Guide for a sliding interlock bar in the tray of a switchgear truck. It also holds the bar's return spring and both end stops.

- Datum: the tray floor's top face, at the spring's fixed end; y runs along the bar toward the truck's side.
- Bar: 4 mm wide, 8 mm high, its axis 25 mm above the floor. It slides 14 mm toward −y.
- Spring: round the bar, 13.5 mm outside, from y 0 to 42 at rest; 14 N, rising to about 30 N.
- Two 3 mm cross pins, 16 mm long, sit in the bar. At rest they fill y 42 to 45 and y 61 to 64. The first must stop the bar outward, the second after 14 mm inward.
- Fixing: two M4 screws through the floor at y 12 and 33.
- Indoor, some dust; 1500 a year.

The pins define the stops: one needs a face at y 45, the other at 61 − 14 = 47. A single 2 mm wall between those faces does both jobs. A second wall, ending at y 0, seats the spring.

One strip of DC01, 20 mm wide and 2 mm thick, gives both walls and the foot. It is laser cut, bent twice into a U and zinc plated, which needs no special tool at this volume.

Each wall has a 4.5 x 8.5 mm window, so the bar has 0.5 mm of play in all and is guided at two places 45 mm apart. The 16 mm pins cannot enter the windows and bear on the wall at both sides.

At 30 N, 23 mm above the foot, a wall bends with 690 N mm, or about 50 MPa. That is the spring alone, on its seat. At the inner stop the other wall takes whatever pushes the bar beyond the spring's 30 N, and no such force is given. DC01 can yield from 140 MPa, which is about 80 N there, so a hard push by hand may bend this wall. The force must be settled, and the wall checked against it, before the part is made. The foot has two 4.5 mm holes for the screws.

The part in FreeCAD (millimetres):

```python
"""Interlock guide, in the truck's coordinates: the brief's datum is at x -16, y 38, z 8."""

import FreeCAD as App
import Part
from FreeCAD import Vector

TRAY_T = 2
TRAY_Z0 = 6
TRAY_FLOOR_Z = TRAY_Z0 + TRAY_T
INTERLOCK = (-16, 33)
INTERLOCK_H = 8
INTERLOCK_SPRING_Y = 38
INTERLOCK_PIN = (3, 16)
INTERLOCK_SCREWS = [(INTERLOCK[0], INTERLOCK_SPRING_Y + v) for v in (12, 33)]  # (x, y)
BOLT_GUIDE_Y = 130
BOLT_SHOULDER_Y = 172
LINK_T = 4


def trough(x, y0, y1, z0, z1, w, r):
    """A block of width w about x, its two bottom edges along X rounded to r."""
    block = Part.makeBox(w, y1 - y0, z1 - z0, Vector(x - w / 2, y0, z0))
    edges = [e for e in block.Edges if abs(e.CenterOfMass.x - x) < 1e-6 and abs(e.CenterOfMass.z - z0) < 1e-6]
    return block.makeFillet(r, edges)


BOLT_SPRING = {"wire": 1.2, "outer": 13.5, "active_coils": 10, "free_length": 54, "fitted_length": BOLT_SHOULDER_Y - BOLT_GUIDE_Y, "ends": "closed"}  # 14 N, 31 N pressed
INTERLOCK_SEAT_Y = INTERLOCK_SPRING_Y + BOLT_SPRING["fitted_length"]
INTERLOCK_WALL_Y = INTERLOCK_SEAT_Y + INTERLOCK_PIN[0]

(x, z), near, far, wide = INTERLOCK, INTERLOCK_SPRING_Y - TRAY_T, INTERLOCK_WALL_Y + TRAY_T, 20

# The bent sheet: inner radius TRAY_T, outer radius 2 * TRAY_T
part = trough(x, near, far, TRAY_FLOOR_Z, z + 9, wide, 2 * TRAY_T)
part = part.cut(trough(x, near + TRAY_T, far - TRAY_T, TRAY_FLOOR_Z + TRAY_T, z + 10, wide + 2, TRAY_T))

# The interlock's windows through both walls
w, h = LINK_T + 0.5, INTERLOCK_H + 0.5
part = part.cut(Part.makeBox(w, far - near + 2, h, Vector(x - w / 2, near - 1, z - h / 2)))

# Screw holes in the floor
for sx, sy in INTERLOCK_SCREWS:
    part = part.cut(Part.makeCylinder(4.5 / 2, TRAY_T + 2, Vector(sx, sy, TRAY_FLOOR_Z - 1)))

result = part.removeSplitter()
Part.show(result)
```
